The front tier of a contactor has three screw terminals at its upper end, for one auxiliary contact of each kind and the 380 V coil, and this part closes them to fingers but not to a screwdriver or to two wires of 1 to 4 mm² each. In mm, forward from the terminal plates' front face and up from the contactor's centre, the screws stand at x = −5.25, 5.25 and 15.75, y = 19.2, with 6.2 heads and clamps that rise to 5.2; the tier's housing ends at y = 13 and has a front wall from 8.3 to 9.8, with catch windows at x = ±14 whose edge is at y = 7.6, and partitions 0.9 thick at x = 0 and 10.5 that reach y = 25.2. Behind the tier, from y = 25.2 up, lies the main terminals' shroud, whose front is bowed across the width at a radius of 170 with its crest at −4.7. A driver's way, 6.7 across, must stay clear straight to other screws at y = 30, the width is limited to 45, and 300,000 a year go into indoor cabinets.

The 6.7 mm driver's way at y = 30 comes in to 26.65 mm, so the cap stops at 26.4 mm at its foot and at 25.4 mm higher up.

Partitions 10.5 mm apart leave room for wire entries 8.2 mm wide. A 2.4 mm tongue, ending 1.2 mm above the plate, makes two openings of 2.9 mm that no finger enters. The price is that stranded 4 mm² wire goes in only at a slight slant. The end wall is slotted 1.1 mm wide for the partitions, which therefore stand between the entries. Tubes with a 6.6 to 6.7 mm bore lead the driver to the screws and end 0.3 mm above a raised clamp.

The two snap arms have only 5.6 mm of free length. Bending a 1.1 mm arm by 0.5 mm strains it by 1.5 x 1.1 x 0.5 / 5.6² = 2.6%, too near the limit of a glass-filled grade. I use unfilled PA6 V0, injection-moulded, with one slide for the entries.

The part in CadQuery (millimetres):

```python
"""Upper cap, with z forward from the contactor's mounting face; the terminal plates' front face is at z = 67.2."""

import cadquery as cq

WALL = 1.5
SKIN = 1.3
DRAFT = 0.5
PLAY, FIT, BARB = 0.25, 0.1, 0.5
WIDTH = 45
OVER_EARS = 77
BODY_Z = 61
TIER_Z = 77
CROWN_R, BULGE = 170, 1.5  # the cap's front and the shroud's front behind its foot are bowed across the width
THREAD_L = 5.2
DRIVER_D = 6.7
CLAMP_H = THREAD_L + 0.3  # the screw runs out of its thread before the washer meets the finger guard
GUARD_W, GUARD_GAP = 2.4, 1.2  # a tongue before each screw parts the entry into two that no finger enters
TIER_X, TIER_Y, CAP_Y, CAP_ROOT, CAP_WALL = 22, 13, (23.2, 25.4), 26.4, 0.8
AUX_PITCH, AUX_Y, AUX_Z = 10.5, 19.2, 67.2
WAYS = [AUX_PITCH * k for k in (-0.5, 0.5, 1.5)]
AUX_ENTRY = (8.2, 4)
FUNNEL_Z = 66.5
CAP_NOTCH_Z = 71
WEB_T = 0.9
CLIP_X = 14
CLIP_W = 3.4
CLIP_T = 1.1
CAP_CLIP = 5.5
WEB_Z = (64, 75)


def span(size, middle=0):
    return size if isinstance(size, tuple) else (middle - size / 2, middle + size / 2)


def pad(x, y, z, draft=0):
    """A rectangular boss that narrows toward the front by its draft."""
    (x0, x1), (y0, y1), (z0, z1) = span(x), span(y), span(z)
    return (
        cq.Workplane("XY", origin=((x0 + x1) / 2, (y0 + y1) / 2, z0))
        .rect(x1 - x0, y1 - y0)
        .extrude(z1 - z0, taper=draft)
    )


def rib(reach, points):
    """A section of (y, z) points, run along the axis X."""
    start, stop = span(reach)
    return cq.Workplane("YZ", origin=(start, 0, 0)).polyline(points).close().extrude(stop - start)


def bow(z):
    """The cylinder of the bowed front whose crest is at z."""
    return cq.Workplane("XZ", origin=(0, OVER_EARS / 2, z - CROWN_R)).circle(CROWN_R).extrude(OVER_EARS)


def driver_wells(body, xs, y, z, outside):
    """Tubes that guide the screwdriver and stop the clamp washers."""
    backward = cq.Plane(origin=(0, 0, z[1]), xDir=(-1, 0, 0), normal=(0, 0, -1))
    centres = [(-x, y) for x in xs]
    tubes = cq.Workplane(backward).pushPoints(centres).circle(outside / 2).extrude(z[1] - z[0], taper=DRAFT)
    holes = cq.Workplane(backward).pushPoints(centres).circle(DRIVER_D / 2).extrude(z[1] - z[0] + FIT, taper=DRAFT)
    return body.union(tubes).cut(holes)


def entry(body, x, width, y, z, height):
    """A wire entry over a terminal plate at z, with the tongue that keeps fingers out."""
    body = body.cut(pad(span(GUARD_W + 1, x), y, (z - FIT, z + GUARD_GAP)))
    for s in (1, -1):
        body = body.cut(pad(span((width - GUARD_W) / 2, x + s * (width + GUARD_W) / 4), y, (z - FIT, z + height)))
    return body


def clips(y, z, length):
    """Two snap arms that run in from y under a wall at z."""
    catch = y - length
    arm = rib(span(CLIP_W, CLIP_X), [(y + 2.3, z - CLIP_T), (y + 2.3, z + 1), (y + FIT, z + 1), (y + FIT, z), (catch, z), (catch, z + BARB),
                                     (catch - 0.4, z + BARB), (catch - 1.8, z - 0.3), (catch - 1.8, z - CLIP_T)])
    return arm.union(arm.mirror("YZ"))


inner, outer = CAP_Y
room = pad(2 * (TIER_X - CAP_WALL), (0, inner), (BODY_Z, TIER_Z), DRAFT).intersect(bow(TIER_Z - SKIN))

cap = (
    pad(2 * TIER_X, (TIER_Y + FIT, CAP_ROOT), (BODY_Z, TIER_Z + 1), DRAFT)
    .cut(rib(WIDTH, [(CAP_ROOT, BODY_Z + 2.3), (CAP_ROOT, TIER_Z + 1), (outer - 0.12, TIER_Z + 1), (outer, BODY_Z + 5)]))
    .cut(room)
    .union(clips(TIER_Y, TIER_Z - WALL, CAP_CLIP))
)
cap = driver_wells(cap, WAYS, AUX_Y, (AUX_Z + CLAMP_H, TIER_Z + 1), 8.8)
cap = cap.intersect(bow(TIER_Z)).cut(bow(BODY_Z + BULGE))

for x in WAYS:  # wire entries
    funnel = (
        cq.Workplane("XZ", origin=(x, outer, (FUNNEL_Z + WEB_Z[1]) / 2))
        .rect(AUX_ENTRY[0], WEB_Z[1] - FUNNEL_Z)
        .extrude(1.1, taper=10)
    )
    cap = entry(cap.cut(funnel), x, AUX_ENTRY[0], (inner - PLAY, CAP_ROOT), AUX_Z, AUX_ENTRY[1])
for x in (0, AUX_PITCH):  # slots for the partitions
    cap = cap.cut(pad(span(WEB_T + 2 * FIT, x), (inner - PLAY, CAP_ROOT), (WEB_Z[0] - FIT, WEB_Z[1] + FIT)))
cap = cap.cut(pad((TIER_X - SKIN, TIER_X), (outer - 1.1, outer), (CAP_NOTCH_Z, TIER_Z)))

result = cap
```
